Turning this screw from below with a 4 mm hexagon key sets a mower's cutting height. Heights count from the underside of the body's floor. The floor has a smooth 10.1 mm bore up to +15 that must carry the screw both ways and stay watertight. A motor carrier has a lug, 12 mm high and tapped M8, whose top travels from +31 to +76. Above, the lid offers a steadying hole of 4.7 mm from +85.5. Moving the carrier takes up to 60 N, and the blade motor's reaction adds 5 N sideways. Users will turn hard against both ends, and that force must not reach the body or lid. The height must not drift with vibration. Wet grass below; 4,000 a year.

Wet grass calls for stainless steel, and 303 turns well. The screw is 101 mm long. Its 14 mm head bears on the floor from below; a clip in a groove just above +15 holds it from above. Between them the 9.9 mm journal carries an O-ring.

The M8 thread has a pitch of 1.25 mm, so 45 mm takes 36 turns. Its lead angle of 3.2° is well below the friction angle, so the height holds itself at rest. Vibration can rob a thread of its friction, but even then 60 N on the lug would turn the screw with only 60 × 1.25 / 2π = 12 N mm, and the O-ring's drag of roughly 4 N at 5 mm radius holds 20 N mm.

The journal ends in a shoulder at +19, exactly where the lug's underside arrives at the lowest setting. At +76 the screw steps down to M5 for a washer and lock nut, which stop the lug at the top. Either stop therefore clamps the lug against the screw itself, and the thrust, some 2,000 N at a hard 3 N m on the key, stays out of the body and lid. The key's twist does not: the lug passes it to the carrier's guide, whose axis is 46 mm away, and this pushes about 65 N sideways there and on the screw's bore and the lid's hole. That misses the brief, and no change to the screw can cure it, since whatever keeps the lug from turning must bear the twist. The designers of the guide, the body and the lid are therefore asked to make the guide, the floor's bore and the lid's hole take 65 N sideways, and the lead engineer must decide whether the brief may allow this load there. At the top, the same 3 N m could also unscrew the lock nut if it were fitted dry: friction drags it round with up to 0.95 N m, while its thread and insert surely hold only 0.8 N m. So a medium-strength threadlocker for stainless steel goes on the M5 thread before the nut does, and adds far more than the missing 0.15 N m. The M5 end passes through the lug's thread at assembly; the threadlocker goes on only after that, with the lug wound down out of its way. A 3.9 mm pin, 6 mm long, stands in the lid's hole and steadies the top.

CAD program (build123d, mm):

```python
"""Height screw. The lug of the motor carrier (CUP) runs between the journal's shoulder and a lock nut on the tip, so that a stop's thrust stays in the screw."""

import math
from build123d import *

RIB_DRAFT = 0.6
RIB_SLOPE = math.tan(math.radians(RIB_DRAFT))
FLOOR_Z = 111
HEIGHT_TRAVEL = 45
CUP_Z = 94
CUP_H = 93
LUG_H = 12
WELL_Z = 126
LEAD_D = 8
LEAD_JOURNAL = 9.9
LEAD_HEAD = (14, 10)
LEAD_KEY = 4
LEAD_SEAL, LEAD_RELIEF, LEAD_SOCKET = (4, 7.6, 2), (6.3, 3), (4, 5.5)
LEAD_CLIP = (WELL_Z - FLOOR_Z + 0.3, 8, 1.1)  # groove for a DIN 6799 clip
TIP_D = 5  # M5, with threadlocker under the lock nut, which the top stop would else drag loose
TIP_L = 9
TIP_RELIEF = (3.9, 1.2)
TIP_PIN = (3.9, 6)
LEAD_TOP = CUP_Z + CUP_H - FLOOR_Z
LEAD_SHOULDER, LEAD_END = LEAD_TOP - LUG_H - HEIGHT_TRAVEL, LEAD_TOP + TIP_L + TIP_PIN[1]


def peg(d, root_z, tip_z, slope=RIB_SLOPE):
    """A cone or cylinder, d across at its tip; here the drilled hole of the key's socket."""
    height = abs(tip_z - root_z)
    seat = Plane((0, 0, root_z), x_dir=(1, 0, 0), z_dir=(0, 0, tip_z - root_z))
    return Solid.make_cone(d / 2 + height * slope, d / 2, height, seat) if slope else Solid.make_cylinder(d / 2, height, seat)


def groove(r, z, root_d, width):
    """The four corners of a groove in a turned section."""
    return [(r, z), (root_d / 2, z), (root_d / 2, z + width), (r, z + width)]


(head_d, head_h), r, end, pin = LEAD_HEAD, LEAD_JOURNAL / 2, LEAD_TOP + TIP_L, TIP_PIN[0] / 2
with BuildPart() as screw:
    with BuildSketch(Plane.XZ):
        Polygon((0, -head_h), (head_d / 2 - 0.5, -head_h), (head_d / 2, 0.5 - head_h), (head_d / 2, 0), (r, 0), *groove(r, *LEAD_SEAL), *groove(r, *LEAD_CLIP),
                (r, LEAD_SHOULDER - 0.3), (r - 0.3, LEAD_SHOULDER), *groove(LEAD_D / 2, LEAD_SHOULDER, *LEAD_RELIEF)[1:], (LEAD_D / 2, LEAD_TOP - 0.5), (LEAD_D / 2 - 0.5, LEAD_TOP),
                *groove(TIP_D / 2, LEAD_TOP, *TIP_RELIEF)[1:], (TIP_D / 2, end - 0.5), (pin, end), (pin, LEAD_END - 0.4), (pin - 0.4, LEAD_END), (0, LEAD_END), align=None)
    revolve(axis=Axis.Z)
    with BuildSketch(Plane.XY.offset(-head_h)):
        RegularPolygon(LEAD_KEY / 2 + 0.03, 6, major_radius=False)
    extrude(amount=LEAD_SOCKET[0], mode=Mode.SUBTRACT)
    add(peg(LEAD_KEY, -head_h, LEAD_SOCKET[1] - head_h, 0), mode=Mode.SUBTRACT)

result = screw.part
```
